A service robot's drive wheel has its motor inside the hub. This part closes the hub's outer side, carries the outer bearing and is the face people see. Sizes are in mm; z runs outward along the wheel's axis from the tyre's inner face.
- Hub: end face at z 41, bore 132 with a lead-in for an O-ring that widens from z 39 to 134.3 at the end face, six M4 threads on a 142 circle.
- Tyre: 45 wide, with a recess of 160.4 diameter from z 41 to 45, in which it must be trapped.
- Bearing 6202 (35 × 11) from z 33 to 44, on a fixed axle that ends at z 43.5. The outer ring turns.
- A magnetic ring, 46 outside, is bonded on with its back at z 35.
- Motor windings reach z 33.5.
- Bearing load: 160 N in a 3 g shock.
- Keep splashes and wiping fluid out.
- Stay within 15 of the tyre's outer face.
- 300 a year.

The cover must centre a bearing in the hub, so the spigot and the bearing seat are turned in one chucking from aluminium 6061-T6.

- The spigot is 131.9 across for the 132 bore. Its end at z 35 clears the windings by 1.5 mm.
- The bearing seat is bored to 34.98, because a turning outer ring would creep in a loose one. Its shoulder at z 44 leaves the axle's end free, and the closed cap needs no second shaft seal.
- An O-ring groove in the spigot, 2.7 wide, keeps fluid out.
- The 160 mm flange fills the tyre's recess and traps it against the hub. Six 4.5 mm holes take the screws.
- Six pockets, 3 deep, leave spokes 12 wide. They lighten the face, and 8 mm of metal stays beneath them.
- The hub cap ends at z 52, 7 mm outside the tyre. The face is chromed.

The model, in FreeCAD:

```python
"""Wheel cover."""

import math
import FreeCAD as App
import Part
from FreeCAD import Vector

DOWN = Vector(0, 0, -1)


def circle_of(radius, count, start=0):
    angles = [math.radians(start + 360 * k / count) for k in range(count)]
    return [(radius * math.cos(a), radius * math.sin(a)) for a in angles]


CLEAR = {3: 3.4, 4: 4.5, 5: 5.5, 6: 6.6, 8: 9}
BEARING_D = 35
BEARING_W = 11
BEARING_SEAT = BEARING_D - 0.02  # N7, with retaining compound: the outer rings turn under the load
GROOVE = 2.7
LIP_D = 160
HUB_W = 41
MAGNET_D = 132
SEAL_D = 26
OUTER_BEARING = 33
COVER_FACE, HUB_CAP_D, HUB_CAP_TOP, COVER_SCREWS = 46, 60, 52, circle_of(71, 6)
SPOKES, SPOKE_W, SPOKE_FIELD, SPOKE_DEPTH, SPOKE_R = 6, 12, (66, 126), 3, 4
SPIGOT_Z, COVER_RING_Z, COVER_RING = 35, 38, 129


def boss(d, z0, z1, at):
    """A cylinder from z0 to z1 at each point of a plane."""
    return [Part.makeCylinder(d / 2, z1 - z0, Vector(x, y, z0)) for x, y in at]


def turned(profile):
    """Revolves a profile of (diameter, z) points about z."""
    points = [Vector(d / 2, 0, z) for d, z in profile]
    face = Part.Face(Part.makePolygon(points + points[:1]))
    return face.revolve(Vector(0, 0, 0), Vector(0, 0, 1), 360)


def ring_groove(bore, z):
    """The groove of an O-ring with that bore."""
    return turned([(bore, z - GROOVE / 2), (bore + 8, z - GROOVE / 2), (bore + 8, z + GROOVE / 2), (bore, z + GROOVE / 2)])


SPIGOT_D = MAGNET_D - 0.1
COVER_INBOARD = [(SPIGOT_D - 1, SPIGOT_Z), (SPIGOT_D, SPIGOT_Z + 0.5), (SPIGOT_D, HUB_W), (LIP_D, HUB_W)]
COVER_OUTBOARD = [(LIP_D, COVER_FACE - 1.5), (LIP_D - 3, COVER_FACE), (HUB_CAP_D, COVER_FACE), (HUB_CAP_D - 6, HUB_CAP_TOP - 2), (HUB_CAP_D - 20, HUB_CAP_TOP)]
COVER_BORE = [(SEAL_D, OUTER_BEARING + BEARING_W + 2), (SEAL_D, OUTER_BEARING + BEARING_W), (BEARING_SEAT, OUTER_BEARING + BEARING_W),
              (BEARING_SEAT, SPIGOT_Z + 0.5), (BEARING_D + 1, SPIGOT_Z)]


def spoke_pocket():
    """One field between two spokes of the wheel cover."""
    r0, r1 = SPOKE_FIELD[0] / 2, SPOKE_FIELD[1] / 2

    def corner(r):
        a = math.pi / 2 - math.pi / SPOKES + math.asin(SPOKE_W / 2 / r)
        return r * math.cos(a), r * math.sin(a)

    (x0, y0), (x1, y1) = corner(r0), corner(r1)
    inner_right, inner_left = Vector(x0, y0, COVER_FACE), Vector(-x0, y0, COVER_FACE)
    outer_right, outer_left = Vector(x1, y1, COVER_FACE), Vector(-x1, y1, COVER_FACE)
    wire = Part.Wire([
        Part.LineSegment(inner_right, outer_right).toShape(),
        Part.Arc(outer_right, Vector(0, r1, COVER_FACE), outer_left).toShape(),
        Part.LineSegment(outer_left, inner_left).toShape(),
        Part.Arc(inner_left, Vector(0, r0, COVER_FACE), inner_right).toShape(),
    ])
    pocket = Part.Face(wire).extrude(DOWN * SPOKE_DEPTH)
    upright = [e for e in pocket.Edges if e.BoundBox.ZLength > SPOKE_DEPTH / 2]
    return pocket.makeFillet(SPOKE_R, upright)


part = turned([*COVER_INBOARD, *COVER_OUTBOARD, (0, HUB_CAP_TOP), (0, COVER_BORE[0][1]), *COVER_BORE])
part = part.cut(ring_groove(COVER_RING, COVER_RING_Z))
pocket = spoke_pocket()
for k in range(SPOKES):
    part = part.cut(pocket.rotated(Vector(0, 0, 0), Vector(0, 0, 1), 360 * k / SPOKES))
for hole in boss(CLEAR[4], HUB_W, COVER_FACE, COVER_SCREWS):
    part = part.cut(hole)

result = part
Part.show(result)
```
